The hose of a pool cleaner must turn freely on the body, and this is the part that turns. Heights are from the thrust ring on which it runs.

- Thrust ring: 28.2 mm inside, 37.2 mm outside.
- A fixed nut surrounds it: 37.8 mm room up to a lip at 3.5 mm, then a 33 mm hole up to 6.5 mm.
- A hose spigot is pressed on from above for good, and must stand clear of the nut. Its bore is 30.5 mm, widening to 30.7 mm over the lowest 8 mm, and 18 mm deep. A snap bead in it, 29.2 mm inside, has its holding face 12 mm from the spigot's lower end.
- Water flows through at 6 m³/h. Suction pulls the part onto the ring, and the two must seal.
- The hose pulls upward with up to 60 N.
- Expect grit and chlorinated water. Need: 30,000 a year.

It slides under load in water without grease, which suits acetal. I mould it in split halves that form the snap groove, with one core for the bore. Its life in chlorinated water is to be tested.

A flange 37.2 mm across and 3 mm thick runs on the thrust ring. Under the nut's lip it keeps 0.5 mm of play, so it always turns. Suction closes it onto the ring as a face seal. Under the 60 N it bears on the lip instead, on about 200 mm², at 0.3 MPa.

The neck is 32.4 mm, 0.3 mm clear of the nut's hole all round. It ends in a shoulder at 7.1 mm, which holds the spigot 0.6 mm above the nut. Above that an 18 mm sleeve, 30.4 mm across, has a groove 0.65 mm deep. The groove's holding edge lies 0.5 mm beyond the bead's, so the snap is sure to engage.

The part in CadQuery (millimetres):

```python
"""Swivel stem. The turning flanged insert, captive under the nut"""

import math
import cadquery as cq

PLAY = 0.3
DRAFT = 0.6
CHAMFER = 0.5
OUTER_TOP_AT = 400
NUT_AT = 382
NUT_L = 29
NUT_ROOM_R = 18.9
NUT_HOLE_R = 16.5
SEAT_T = 2
SEAT_BORE_R = 13.1
SLIP_T = 2.5
STEM_FLANGE_T, STEM_R, STEM_BORE_R, STEM_L = 3, 15.2, 12.3, 18
SNAP_FROM = 8
SNAP_L = 4
SNAP_H = 0.65
SNAP_OVER = 0.5
SLIP_AT = OUTER_TOP_AT + SEAT_T
STEM_AT = SLIP_AT + SLIP_T
SPIGOT_AT = NUT_AT + NUT_L + 2 * PLAY


def slope(degrees):
    return math.tan(math.radians(degrees))


flange, journal, shoulder = NUT_ROOM_R - PLAY, NUT_HOLE_R - PLAY, SPIGOT_AT - STEM_AT
snap, catch, top = shoulder + SNAP_FROM - CHAMFER, shoulder + SNAP_FROM + SNAP_L + SNAP_OVER, shoulder + STEM_L

# A section of (radius, height) corners, revolved about z.
result = (
    cq.Workplane("XZ")
    .polyline([
        (SEAT_BORE_R + 0.25, 0), (flange, 0), (flange, STEM_FLANGE_T), (journal, STEM_FLANGE_T), (journal, shoulder),
        (STEM_R + SNAP_FROM * slope(DRAFT), shoulder), (STEM_R, snap), (STEM_R - SNAP_H, snap + 3),
        (STEM_R - SNAP_H, catch - 0.2), (STEM_R - SNAP_H + 0.2, catch), (STEM_R, catch), (STEM_R, top - 3), (STEM_R - 0.9, top),
        (STEM_BORE_R, top), (STEM_BORE_R + 0.15, snap),
    ])
    .close()
    .revolve(360, (0, 0, 0), (0, 1, 0))
)
```
